- Carries the fingertip of a robot gripper from its crank. Datum: crank hinge at (0, 0), fingertip hinge at (31.98, 0).
- Crank: 4 mm blade that reaches up to 13 mm along the link, with a bush for a 3 mm pin. It bears a 3 mm stop pin, 10 mm long, whose axis lies at (10, 5.3) when the link rests on it.
- The crank also has a 5.1 mm hole, centred at (7, 0) in that position. With it the link must be caught after turning 20° away from the stop.
- Fingertip: 4 mm thick eye of 3.8 mm radius, with a bush for a 3 mm pin.
- Load: the fingertip hinge pushes 290 N across, toward the stop pin, and 340 N along the link.
- Open to dust, indoors. Two in each gripper, 4,000 a year.

Both neighbours are single blades with bushes, so the link straddles them and holds the pins tight.

Its slots are 4.2 mm wide, with 0.1 mm of play at each side of the blades. The 10 mm width leaves two cheeks of 2.9 mm, which both meet the stop pin. Between the slots a solid web from 14.5 to 20 mm ties them together.

The stop pin's surface lies 3.8 mm from the centre line, so the link is 7.6 mm deep and rests on it with a straight flank. Bending is worst there: 290 × 22 mm over 55.8 mm³ is 114 MPa, and compression adds 8. That is easy for 7075.

A 2.5 mm pin, pressed in 7 mm from the hinge and 9.3° toward the stop, meets the edge of the crank's hole after 20°. The link is milled from two directions, and the eyes are reamed in line.

CAD program (OpenSCAD, mm):

```openscad
// Outer link.

$fn = 96;
eps = 0.01;

PRESS = 0.02;
CRANK_PIVOT = [23.6, 63.4];
LINK = 39;
LINK_LEAN = 13.5;
CRANK = 29.5;
CRANK_ANGLE = 23;
PIVOT = 3;
EYE = 3.8;
BLADE = 4;
LINK_HALF = 5;
SIDE_PLAY = 0.1;
CURL_ALONG = 7;
CURL_PIN = 2.5;
CURL_HOLE = 5.1;
OUTER_WEB = [14.5, 20];
CURL = 20;

function polar(r, angle, centre = [0, 0]) = centre + r * [cos(angle), sin(angle)];

// A round-ended bar from a to b.
module bar(a, b, width) {
    hull()
        for (p = [a, b])
            translate(p) circle(d = width);
}

KNUCKLE = polar(CRANK, CRANK_ANGLE, CRANK_PIVOT);
OUTER_TIP = polar(LINK, 90 - LINK_LEAN, CRANK_PIVOT);
OUTER_LINK = norm(OUTER_TIP - KNUCKLE);
CURL_STOP = polar(CURL_ALONG, CURL - 2 * asin((CURL_HOLE - CURL_PIN) / 4 / CURL_ALONG));  // on the outer link
TIGHT = PIVOT - PRESS;

module pivot_hole(p, d) {
    translate(p) cylinder(d = d, h = 2 * (LINK_HALF + eps), center = true);
}

// A slot with round corners through the link.
module clevis(x0, x1, half) {
    corner = 1.6;
    rotate([90, 0, 0])
        linear_extrude(4 * EYE, center = true)
            offset(r = corner)
                translate([x0 + corner, corner - half])
                    square([x1 - x0 - 2 * corner, 2 * (half - corner)]);
}

module outer_link_holes() {
    pivot_hole([0, 0], TIGHT);
    pivot_hole([OUTER_LINK, 0], TIGHT);
    pivot_hole(CURL_STOP, CURL_PIN - PRESS);
}

difference() {
    linear_extrude(2 * LINK_HALF, center = true)
        bar([0, 0], [OUTER_LINK, 0], 2 * EYE);
    clevis(-2 * EYE, OUTER_WEB[0], BLADE / 2 + SIDE_PLAY);
    clevis(OUTER_WEB[1], OUTER_LINK + 2 * EYE, BLADE / 2 + SIDE_PLAY);
    outer_link_holes();
}
```
